The camera on a gimbal sits in a cage of four upright posts. This part is the shelf across them that carries the camera. Datum: the shelf's centre, x along the lens with the rear positive, y across.

- Posts: 12 mm, at x = ±11.5, y = ±96. A cap outside each pair, 40 wide, clamps it against the shelf with one M3 screw along y.
- Camera clamp on top: two M4 screws from below, 18 apart along y. It must slide 10 mm each way to balance the camera.
- Sensor case on the rear face: M3 screws at y = 7 and -47, at mid-height.
- Pull loops on the rear face at y = ±87.5: two 1.5 mm wires each, 8 apart in height, bonded 5 deep.
- Load: 0.7 kg camera, 21 N in a hard landing. It must not flex visibly.
- 120 a year.

One piece has to grip four posts and take threads on three sides, so I mill it from 6061 aluminium.

The height is 12 mm: the loop wires need 9.6 mm of it, which leaves 1.2 mm above and below. The ends are 40 mm wide to match the caps, and each has two half-round post seats. They stop 0.3 mm short of the posts' centres, so the cap's screw closes on the posts and not on the shelf.

The waist is 30 mm wide. A 4.5 mm slot, 38 mm between end centres, gives the two camera screws their 18 mm spacing plus 10 mm of travel each way. Two 18 x 56 mm windows take out weight and leave 6 mm side webs; the outer sensor screw threads through one of them.

Those webs alone, loaded with 21 N at mid-span, would sag about 0.025 mm, so the shelf stays stiff at roughly 115 g.

The model, in build123d:

```python
"""Bottom bar. The origin is the centre of its underside, 6 mm below the shelf's centre; z points up."""

from build123d import *

PITCH = {2: 0.4, 2.5: 0.45, 3: 0.5, 4: 0.7}
THREAD_DEPTH = 7
CAP_THREAD = 8
CLAMP_GAP = 0.3  # a clamp half stops this far short of its tube's centre
POST_D = 12
POST_X = 11.5
POST_Y = 96
BAR_T = 12
BAR_W = 40
LOOP_Y = 87.5
LOOP_WIRE = 1.5
LOOP_PITCH = 8
LOOP_SUNK = 5
CAMERA_Y = 0
PLATE_CLAMP_SCREW = 9
SIDE_SLIDE = 10  # each way, to balance the camera about the roll axis
SENSOR_CASE_Y = -20
SENSOR_EAR = 27
AFT = (1, 0, 0)


def mirrored(x, y):
    return [(x, y), (-x, y), (-x, -y), (x, -y)]


UNDER = (Align.CENTER, Align.CENTER, Align.MAX)
CUT = Mode.SUBTRACT


def holes(points, diameter):
    """Round holes in the sketch being drawn."""
    with Locations(*points):
        Circle(diameter / 2, mode=CUT)


def tapped(mouths, size, depth):
    """Blind threads under the given planes, with the tap drill running on by five pitches."""
    with Locations(*mouths):
        Cylinder(size / 2, depth, align=UNDER, mode=CUT)
        Cylinder((size - PITCH[size]) / 2, depth + 5 * PITCH[size], align=UNDER, mode=CUT)


def mouth(point, outward):
    return Plane(origin=point, z_dir=outward).location


LOOP_HOLES, LOOP_HOLE_D = [(BAR_W / 2, y, BAR_T / 2 + z) for y, z in mirrored(LOOP_Y, LOOP_PITCH / 2)], LOOP_WIRE + 0.1


def cage_bar(waist, pad, screw_y):
    """A bar between the two pairs of posts, with half of a clamp at each end and a slot in which the camera slides sideways."""
    reach = POST_Y - CLAMP_GAP
    with BuildPart() as part:
        with BuildSketch() as outline:
            Rectangle(waist, 2 * reach)
            with GridLocations(0, 2 * reach - 11, 1, 2):
                Rectangle(BAR_W, 11)
            if pad:
                with Locations((0, CAMERA_Y)):
                    Rectangle(pad, pad + SIDE_SLIDE)
            fillet([v for v in outline.vertices() if abs(v.Y) < reach - 1], 2.2)
            holes(mirrored(POST_X, POST_Y), POST_D)
            with Locations((0, CAMERA_Y)):
                SlotCenterToCenter(2 * (screw_y + SIDE_SLIDE), 4.5, rotation=90, mode=CUT)
            with GridLocations(0, 2 * 55, 1, 2):
                RectangleRounded(waist - 7 if pad else waist - 12, 56, 2.2, mode=CUT)
        extrude(amount=BAR_T)
        tapped([mouth((0, side * reach, BAR_T / 2), (0, side, 0)) for side in (-1, 1)], 3, CAP_THREAD)
        with Locations(*[mouth(p, AFT) for p in LOOP_HOLES]):
            Cylinder(LOOP_HOLE_D / 2, LOOP_SUNK, align=UNDER, mode=CUT)
    return part.part


BOTTOM_BAR_W = 30
SENSOR_SCREWS = [SENSOR_CASE_Y + side * SENSOR_EAR for side in (-1, 1)]

bar = cage_bar(BOTTOM_BAR_W, 0, PLATE_CLAMP_SCREW)
with BuildPart() as part:
    add(bar)
    tapped([mouth((BOTTOM_BAR_W / 2, y, BAR_T / 2), (1, 0, 0)) for y in SENSOR_SCREWS], 3, THREAD_DEPTH)

result = part.part
```
